- Bearing on which a lamp's shade turns by hand and stays where it is left.
- Datum: a shoulder on the fixed arm. From there the arm is a plain journal, 10.1 mm across, for 12.5 mm; then a thread begins.
- A nylon washer, 10.3 x 16 x 0.5 mm, lies on the shoulder. A second one presses on the bush's other end. A spring squeezes the pack with 30 N.
- The shade's back plate, brass, 3 mm thick with a 17 mm hole, is fixed to the bush for good, at the end nearest the shoulder.
- Lifting the lamp by the shade's tip puts 45 N about 140 mm from the bush's middle.
- Indoors, dry, no oil. 3,000 a year.

After the first washer 12 mm of plain journal is left, and the bush uses all of it, because a short bearing would let the shade droop. With a 10.2 mm bore the play is 0.1 mm, about 1.2 mm at the shade's tip. Lifted there, the shade loads the bush's ends with roughly 45 x 140 / 12 = 525 N, which brass carries.

It is turned from C360. A spigot of 16.9 x 3 mm fills the plate's hole with 0.05 mm all round for silver braze, and ends flush with the plate. Behind it the body is 20 mm across, so a shoulder of 1.5 mm sets it square and adds to the joint.

Both end faces are wider than the 16 mm washers, so the friction acts on turned brass and never on the plate or the braze. The bore is reamed after brazing, since the heat may move it.

The model, in OpenSCAD:

```openscad
// Shade bush. z = 0 is the end flush with the plate, 0.5 mm from the arm's shoulder; z runs away from the shoulder.

$fn = 96;

EDGE = 0.4;  // broken edges
END_T = 3;
BRAZE_GAP = 0.05;
// bush in the shade's back
SWIVEL_D = 20;
SWIVEL_L = 12;
SWIVEL_HOLE = 17;
SWIVEL_BORE = 10.2;

rotate_extrude()
    polygon([
        [SWIVEL_BORE / 2, 0],
        [SWIVEL_HOLE / 2 - BRAZE_GAP, 0],
        [SWIVEL_HOLE / 2 - BRAZE_GAP, END_T],
        [SWIVEL_D / 2, END_T],
        [SWIVEL_D / 2, SWIVEL_L - EDGE],
        [SWIVEL_D / 2 - EDGE, SWIVEL_L],
        [SWIVEL_BORE / 2, SWIVEL_L]
    ]);
```
